Ahead of each drive wheel a rubber wiper turns water inward, away from the tyre. It needs a rigid backing.

Coordinates are sideways from the machine's centreline and forward from the wheel axle; heights are from the floor.
- The wiper is 3 mm thick and 48 mm high. Its middle plane runs through (251, 98), (212, 31) and (128, −26), with the corner rounded to 12 mm.
- It is clamped by M4 screws at height 36, from the brush side.
- Above it is the wheel bracket, an upright U of 5 mm plate that ends at height 50. Its web spans 191 to 196 mm sideways, and its front leg 39 to 44 mm forward.
- The sliding axle block inside the bracket comes down to height 52.
- Left and right wheels are mirror images. Water and grit are constant.

The holder follows the back of the wiper: a 4 mm S235 strip, laser-cut, with one bend of about 26° and an inside radius of 13.5 mm, so that the rubber lies flat all along.

It is 28 mm high, from 22 to 50 mm above the floor. The top edge meets the bracket's lower edge and crosses both its web and its front leg, which gives two separate places to weld. It can't go higher, because the axle block passes only 2 mm above it at full droop. The lower 22 mm of rubber is left free to bend.

Three tapped M4 holes hold the wiper, one on the short leg and two on the long one. All lie on the strip's centreline at height 36. Turned upside down, the same piece therefore fits the other wheel, and one part number serves both. It is powder-coated after welding.

The part in FreeCAD (millimetres):

```python
"""Wiper holder. y runs to the rear from the wheel axle, so what lies forward is negative; z = 0 is 36 mm above the floor."""

import FreeCAD as App
import Part
from FreeCAD import Vector

Z = Vector(0, 0, 1)
FRAME_T = 4
RUBBER_T = 3
WIPER = [Vector(251, -98, 0), Vector(212, -31, 0), Vector(128, 26, 0)]
WIPER_SCREW_Z = 36
BRACKET_Z = 50


def bore(point, way, d, depth=12):
    """A hole at a point of a face, from just above it down through a wall."""
    return Part.makeCylinder(d / 2, depth + 1, point + way, way * -1)


def strip(points, low, high, radius):
    """The section between two offsets to the left of a polyline whose one corner, a left turn, has the radius."""
    a, b, c = points
    m = Z.cross(b - a).normalize()
    n = Z.cross(c - b).normalize()
    centre = b + (m + n) * (radius / (1 + m.dot(n)))
    middle = (m + n).normalize()
    sides = []
    for by in (low, high):
        r = radius - by
        sides.append([a + m * by, centre - m * r, centre - middle * r, centre - n * r, c + n * by])
    there, back = sides[0], sides[1][::-1]
    edges = []
    for (p, q, s, t, u), end in ((there, back[0]), (back, there[0])):
        edges += [
            Part.LineSegment(p, q).toShape(),
            Part.Arc(q, s, t).toShape(),
            Part.LineSegment(t, u).toShape(),
            Part.LineSegment(u, end).toShape(),
        ]
    return Part.Face(Part.Wire(edges))


def wiper_stations(out):
    """Points at the wiper's three screws, each with its way towards the brush."""
    a, b, c = WIPER
    stations = []
    for p, q, f in ((a, b, 0.3), (b, c, 0.3), (b, c, 0.8)):
        n = Z.cross(q - p).normalize()
        stations.append((p + (q - p) * f + n * out, n))
    return stations


low = -RUBBER_T / 2 - FRAME_T
high = -RUBBER_T / 2
height = 2 * (BRACKET_Z - WIPER_SCREW_Z)
d = 4

holder = strip(WIPER, low, high, 12).extrude(Z * height)
holder.translate(Z * (-height / 2))
for point, way in wiper_stations(high):
    holder = holder.cut(bore(point, way, d))

result = holder
Part.show(result)
```
